The bayonet that joins a lens to its camera, changed often, so it must resist wear. In mm; heights forward from the flange face, angles anticlockwise from the front.

- Camera: spigot 44.4; lugs 47.5 across, at −3 to −4.5, from 35, 155, 275°, arcs 50, 55, 45°. Lock slot at 30°, radius 26 to 27.5 between end centres, 2.2 wide, 1 deep. Index dot at 270°. Only the flange may touch.
- Lens body: 59.1 recess, seat at 1.5; five M2 countersunk screws, radius 26.8, at 15, 108, 165, 225, 300°.
- A lens carrier moves in the bore. Its 40 mm part goes back to −1.9 at most; all that it carries behind that stays within radius 16.3.
- Contact block: 3.2 wide, radius 26.7, 48 to 84°.
- Shafts at radius 26.1: 2.95 through, at 120°; 1.95, ending at 0.7, at 130.55°.
- Lever disc, 36.5 across, front at −4.6, to be kept in by this part and a cover screwed on at −4.5.
- 20,000 a year.

Wear and a flat seat decide this piece. It is free-cutting brass C360, turned, milled and tumbled, then plated with 8 µm of nickel and 1 µm of chrome.

The flange is 59 mm across and 1.5 mm thick. Its screw heads sink 0.1 mm below the face. The bearing for the shorter shaft is blind and leaves 0.5 mm of metal, so the face stays closed there.

The bore is 42 mm, 1 mm clear of the carrier all round, which leaves a 1.2 mm spigot wall. The gaps between the lugs have ends of 3 mm radius, to suit a 6 mm cutter.

Three ears reach inwards to radius 17.6, at 40, 160 and 280°. They overlap the lever disc's edge by 0.65 mm and so keep it from moving forward. Each is 1.5 mm thick and tapped M1.6 for the cover. The carrier's 40 mm part stops 1.1 mm ahead of the ears, and what passes between them clears their tips by 1.3 mm.

The part in CadQuery (millimetres):

```python
"""Mount."""

import math
import cadquery as cq

FIT = 0.05
TAP = 1.6
MODULE = 0.3
RING_TEETH, PINION_TEETH, WHEEL_TEETH = 162, 12, 20
GEAR_R = MODULE * (RING_TEETH + PINION_TEETH) / 2
COUPLER_AT = 120
GEAR_AT = COUPLER_AT + 2 * math.degrees(math.asin(MODULE * (PINION_TEETH + WHEEL_TEETH) / 4 / GEAR_R))
JOURNAL_D = 2
BEARING_FLOOR = 0.5
COUPLER_D = 3
FLANGE_R, FLANGE_T, SPIGOT_R, LUG_R, MOUNT_BORE, MOUNT_STEP = 29.5, 1.5, 22.2, 23.75, 21, (24, 1)
LUG_Z, LUGS = (-4.5, -3), ((35, 50), (155, 55), (275, 45))  # leading end and arc: unequal, so that the lens enters one way only
EARS, EAR_R, EAR_ARC = (40, 160, 280), 17.6, 25  # they keep the lever in and take the baffle's screws
LOCK_AT, LOCK_R, LOCK_W, LOCK_H = 30, (26, 27.5), 2.2, 1  # slot for the camera's lock pin
DOT_R, DOT_D, DOT_DEEP = 28.3, 1.5, 0.3  # the mounting index
MOUNT_SCREWS = (15, 108, 165, 225, 300)
MOUNT_SCREW_R = 26.8
MOUNT_CLEAR = 2.2
SINK_D = 4.5
SINK = 0.1
MOUNT = [(MOUNT_BORE, MOUNT_STEP[1]), MOUNT_STEP, (MOUNT_STEP[0], FLANGE_T), (FLANGE_R, FLANGE_T), (FLANGE_R, 0), (SPIGOT_R, 0), (SPIGOT_R, LUG_Z[1]),
         (LUG_R, LUG_Z[1]), (LUG_R, LUG_Z[0] + 0.3), (LUG_R - 0.3, LUG_Z[0]), (EAR_R, LUG_Z[0]), (EAR_R, LUG_Z[1]), (MOUNT_BORE, LUG_Z[1])]
RAMP_R = 3
INDEX_AT = 270
BAFFLE_SCREW_R = 19.9
CONTACTS = range(48, 85, 6)
CONTACT_R = 26.7
BOSS_W = 3.4


def polar(r, angle):
    return r * math.cos(math.radians(angle)), r * math.sin(math.radians(angle))


def level(z):
    return cq.Workplane("XY", origin=(0, 0, z))


def holes(places, d, z0, z1):
    return level(z0).pushPoints(places).circle(d / 2).extrude(z1 - z0)


def arc_slot(r, angles, width, z0, z1):
    start, end = angles[0], angles[-1]
    middle = (start + end) / 2
    inner, outer = r - width / 2, r + width / 2
    return (
        level(z0)
        .moveTo(*polar(outer, start))
        .threePointArc(polar(outer, middle), polar(outer, end))
        .tangentArcPoint(polar(inner, end), relative=False)
        .threePointArc(polar(inner, middle), polar(inner, start))
        .tangentArcPoint(polar(outer, start), relative=False)
        .close()
        .extrude(z1 - z0)
    )


MOUNT_HOLES = [polar(MOUNT_SCREW_R, a) for a in MOUNT_SCREWS]
BAFFLE_HOLES = [polar(BAFFLE_SCREW_R, a) for a in EARS]
GEAR_XY = polar(GEAR_R, GEAR_AT)
COUPLER_XY = polar(GEAR_R, COUPLER_AT)
DOT_XY = polar(DOT_R, INDEX_AT)
LUG_GAPS = [(start + arc + 5, start + 120 - 5) for start, arc in LUGS]
EAR_GAPS, EAR_GAP_W = [(a + EAR_ARC / 2, a + 120 - EAR_ARC / 2) for a in EARS], 4.2

mount = cq.Workplane("XZ").polyline(MOUNT).close().revolve(360, (0, 0, 0), (0, 1, 0))
for arc in LUG_GAPS:
    mount = mount.cut(arc_slot(SPIGOT_R - FIT + RAMP_R, arc, 2 * RAMP_R, *LUG_Z))
for arc in EAR_GAPS:
    mount = mount.cut(arc_slot(MOUNT_BORE + FIT - EAR_GAP_W / 2, arc, EAR_GAP_W, *LUG_Z))
lock = (
    cq.Workplane("XY")
    .center(*polar(sum(LOCK_R) / 2, LOCK_AT))
    .slot2D(LOCK_R[1] - LOCK_R[0] + LOCK_W, LOCK_W, LOCK_AT)
    .extrude(LOCK_H)
)
mount = mount.cut(lock)
mount = (
    mount.copyWorkplane(cq.Workplane(cq.Plane((0, 0, 0), (1, 0, 0), (0, 0, -1))))
    .pushPoints([(x, -y) for x, y in MOUNT_HOLES])
    .cskHole(MOUNT_CLEAR, SINK_D + 2 * SINK, 90, FLANGE_T)
)
mount = (
    mount.cut(arc_slot(CONTACT_R, CONTACTS, BOSS_W, 0, FLANGE_T))
    .cut(holes([COUPLER_XY], COUPLER_D, 0, FLANGE_T))
    .cut(holes([GEAR_XY], JOURNAL_D, BEARING_FLOOR, FLANGE_T))
    .cut(holes([DOT_XY], DOT_D, 0, DOT_DEEP))
    .cut(holes(BAFFLE_HOLES, TAP, *LUG_Z))
)

result = mount
```
